- Takes the drive for a robot's last axis from a belt pulley, through the hollow bend joint, to a mitre gear.
- Datum: the gears' cone apex, on the shaft's axis; plus is the gear side, mm.
- Pulley: 8 bore, from −74 to −61, with an M3 set screw at −71.
- Near ball bearing, 8 × 19 × 6, from −60.5 to −54.5: fixed in its housing; it locates the shaft, with a 0.5 shim on each side.
- Lip seal for a 10 shaft, from −16 to −12, with grease on the plus side.
- Mitre gear: 8 bore, from 7 to 20, with an M3 set screw at 15.5.
- Far ball bearing, same size, from 20 to 26: free to float in its housing.
- The shaft goes in from the plus side with gear and far bearing on it.
- Peak torque 0.65 N m, 4,400 rpm.
- 400 a year.

Torque is no issue: 0.65 N m twists an 8 mm shaft with about 6 MPa. The fits and the order of assembly decide the shape.

The body is 10 mm, as the seal needs, from −54 to 7. Its two ends are the shoulders for the near bearing's shim and for the mitre gear. Both ends step down to 8 mm.

The far bearing is pressed on at the bench, so its journal is 8.008 mm. The near bearing already sits in its housing when the shaft arrives, and pressing there would load the balls; that journal is 7.988 mm and slides, and the pulley shuts the ring in. The pulley's stub is 7.97 mm.

The seal's lip faces the grease, so the shaft enters against it. The body's 0.3 mm chamfer starts at 9.4 mm, where a 10 mm seal wants 8.5 mm or less; the shim's square edge can catch the lip too. A taper from 8.5 mm would leave the shim a shoulder only 0.25 mm wide, and the shim would still meet the lip first. So I have the shaft fitted through a slit sleeve of greased polyester film, 0.1 mm thick, which is set in the lip beforehand. With the shaft home it reaches from −20 to 5: through the whole seal, and just short of the gear. A tail on the sleeve runs out beside the gear, away from the gear's mate. It is held while the shaft goes in, and then draws the sleeve out past the gear.

Small flats 0.5 mm deep take the set screws, so their burrs can't jam the bores. I turn the shaft from C45, harden the seal's track against wear, and grind body and journals.

The part in build123d (millimetres):

```python
"""Cross shaft."""

import math
from typing import NamedTuple
from build123d import *

FRONT = (1, 0, 0)
FAR = (0, 1, 0)
UP = (0, 0, 1)
LEAD_IN = 0.5
SLIDE, WIDE_SLIDE = 0.03, 0.1  # play of a spigot, and of one over 100 across
LIGHT_GRIP = 0.008
LIGHT_PLAY = 0.012  # of a small bearing's sliding ring
PITCH = {3: 0.5, 4: 0.7, 5: 0.8, 6: 1, 8: 1.25, 16: 2}
SMALL_BEARING = (8, 19, 6)
J5_FACE_Y = -47
MITRE_BACK = 20
MITRE_FRONT = 7
MITRE_SCREW_Z = 15.5
SHIM = (8, 10, 0.5)
WRIST_SEAL = (10, 18, 4)


class Reducer(NamedTuple):
    """A strain-wave unit with a crossed-roller output bearing; lengths run from its input face."""
    d: float
    flange: float
    circle: float
    screw: int
    screws: int
    output: float
    length: float
    output_circle: float
    output_screw: int
    output_screws: int
    boss: float
    boss_length: float
    shaft: float
    bore: float
    shaft_length: float
    hollow: bool = False


class Pulley(NamedTuple):
    """A round-toothed (HTD) pulley whose hub is the belt's flange. root and tip: the radii of a groove; screws: the angles of its set screws."""
    pitch: float
    teeth: int
    root: float
    tip: float
    depth: float
    bore: float
    hub: float
    width: float
    screw: int
    screws: tuple
    keyway: float = 0

    @property
    def r(self):
        return round(self.pitch * self.teeth / math.tau - {3: 0.38, 5: 0.57}[self.pitch], 2)

    @property
    def hub_r(self):
        return round(self.r + 2)

    def groove(self, off=0):
        """One side of the groove on +x, or a path that keeps off from it: the (centre, start, middle, end) of its root arc and of its tip arc."""
        def arc(centre, r, start, end):
            return (centre, *(centre + Vector(r, 0).rotate(Axis.Z, angle) for angle in (start, (start + end) / 2, end)))

        centre, flank = Vector(self.r - self.depth + self.root, 0), Vector(1, 0).rotate(Axis.Z, GROOVE_FLARE)
        beside = centre + flank.rotate(Axis.Z, 90) * (self.root + self.tip)
        crest = beside + flank * (math.sqrt(beside.dot(flank) ** 2 + (self.r - self.tip) ** 2 - beside.length ** 2) - beside.dot(flank))
        return arc(centre, self.root - off, 180, 90 + GROOVE_FLARE), arc(crest, self.tip + off, GROOVE_FLARE - 90, math.degrees(math.atan2(crest.Y, crest.X)))


SHAFT_FLAT = 3.5
GROOVE_FLARE = 7
HOLLOW_17 = Reducer(80, 8, 74, 3, 8, 64, 30, 54, 3, 8, 0, 0, 25, SMALL_BEARING[1] - LIGHT_GRIP, 13.5, True)
SMALL_PULLEY = Pulley(3, 25, 0.95, 0.3, 1.3, 8, 6, 7, 3, (0,))  # HTD 3M


def at(x, y, z, way=UP, across=None):
    """A frame at a point, with its z along way and its x along across."""
    return Plane((x, y, z), x_dir=across or (FAR if way[0] else FRONT), z_dir=way).location


def oblong(x0, x1, y0, y1, r=0):
    return [(x0, y0, r), (x1, y0, r), (x1, y1, r), (x0, y1, r)]


def turns(corners):
    """Each corner (x, y, radius) of an outline, with the directions in and out."""
    points = [Vector(c[:2]) for c in corners]
    for k, (p, c) in enumerate(zip(points, corners)):
        yield p, (p - points[k - 1]).normalized(), (points[(k + 1) % len(points)] - p).normalized(), sum(c[2:])


def outline(plane, corners):
    """A sketch of straight lines with rounded corners."""
    arcs = []
    for p, a, b, r in turns(corners):
        half = math.radians(a.get_angle(b)) / 2
        arcs.append((p - a * r * math.tan(half), p + (b - a).normalized() * r * (1 / math.cos(half) - 1), p + b * r * math.tan(half)) if r else (p,))
    with BuildSketch(plane) as sketch:
        with BuildLine():
            for before, arc in zip(arcs[-1:] + arcs, arcs):
                if (arc[0] - before[-1]).length > 1e-5:
                    Line(before[-1], arc[0])
                if len(arc) > 1:
                    ThreePointArc(*arc)
        make_face()
    return sketch.sketch


def half_section(frame, profile):
    """The sketch (radius, height, corner radius) and the axis for a revolve about a frame's z."""
    plane = Plane(frame)
    return outline(Plane(plane.origin, x_dir=plane.x_dir, z_dir=-plane.y_dir), profile), Axis(plane.origin, plane.z_dir)


def chamfered(profile, size=LEAD_IN):
    """An anticlockwise turned profile with its square outer corners chamfered; a corner with a radius keeps it."""
    points = []
    for p, a, b, r in turns(profile):
        points += [(p, r)] if r else [(p - a * size,), (p + b * size,)] if p.X and a.cross(b).Z > 0.99 else [(p,)]
    return [(round(p.X, 3), round(p.Y, 3), *r) for p, *r in points]


class Cut(NamedTuple):
    """A machined feature at each of spots, from top down to bottom along the spot's z.
    kind: drill, tap, ream, fit, bore (a fit with a lead-in), groove, seat (a plain round), pocket or face (size; d is twice the corner radius).
    cored: the diameter that is open before it is cut."""
    kind: str
    spots: list
    d: float
    top: float
    bottom: float
    size: tuple = ()
    cored: float = 0


def machine(cuts):
    """Takes holes, seats, pockets and faces out of the part that is being built."""
    for cut in cuts:
        r = cut.d / 2
        with BuildPart(mode=Mode.PRIVATE) as tool:
            if cut.size:
                x, y = cut.size[0] / 2, cut.size[1] / 2
                extrude(outline(Plane.XY.offset(cut.bottom), oblong(-x, x, -y, y, r)), cut.top - cut.bottom)
            elif cut.kind == "tap":
                core, floor = r - PITCH[cut.d] / 2, cut.bottom - 2 * PITCH[cut.d]
                revolve(*half_section(ORIGIN, [(0, floor), (core, floor), (core, cut.bottom), (r, cut.bottom), (r, cut.top), (0, cut.top)]))
            elif cut.kind == "bore":
                revolve(*half_section(ORIGIN, [(0, cut.bottom), (r, cut.bottom), (r, cut.top - LEAD_IN), (r + LEAD_IN, cut.top), (0, cut.top)]))
            else:
                revolve(*half_section(ORIGIN, oblong(cut.cored / 2 * (cut.kind == "groove"), r, cut.bottom, cut.top)))
        add([spot * tool.part for spot in cut.spots], mode=Mode.SUBTRACT)


ORIGIN = Location()
PULLEY_L = SMALL_PULLEY.hub + SMALL_PULLEY.width
BELTS_MEET_Y = J5_FACE_Y - HOLLOW_17.shaft_length
CROSS_END = BELTS_MEET_Y - SHIM[2] - PULLEY_L


def spigot(d):
    return (d - (SLIDE if d < 100 else WIDE_SLIDE)) / 2


CROSS_R, CROSS_NEAR_R, CROSS_STUB_R = (SMALL_BEARING[0] + LIGHT_GRIP) / 2, (SMALL_BEARING[0] - LIGHT_PLAY) / 2, spigot(SMALL_PULLEY.bore)
CROSS_COLLAR, CROSS_TOP = BELTS_MEET_Y + SMALL_BEARING[2] + SHIM[2], MITRE_BACK + SMALL_BEARING[2]
# The shim and the body's edge pass the seal's lip inside a slit sleeve of greased film, so the shim keeps its full shoulder
CROSS_PROFILE = chamfered([(0, CROSS_END), (CROSS_STUB_R, CROSS_END), (CROSS_STUB_R, BELTS_MEET_Y - LEAD_IN), (CROSS_NEAR_R, BELTS_MEET_Y), (CROSS_NEAR_R, CROSS_COLLAR), (WRIST_SEAL[0] / 2, CROSS_COLLAR),
                           (WRIST_SEAL[0] / 2, MITRE_FRONT), (CROSS_R, MITRE_FRONT), (CROSS_R, CROSS_TOP), (0, CROSS_TOP)], 0.3)
CROSS_CUTS = [Cut("pocket", [at(SHAFT_FLAT, 0, z, FRONT) for z in (CROSS_END + SMALL_PULLEY.hub / 2, MITRE_SCREW_Z)], 4, 1, 0, (12, 4.5))]

with BuildPart() as shaft:
    revolve(*half_section(ORIGIN, CROSS_PROFILE))
    machine(CROSS_CUTS)

result = shaft.part
```
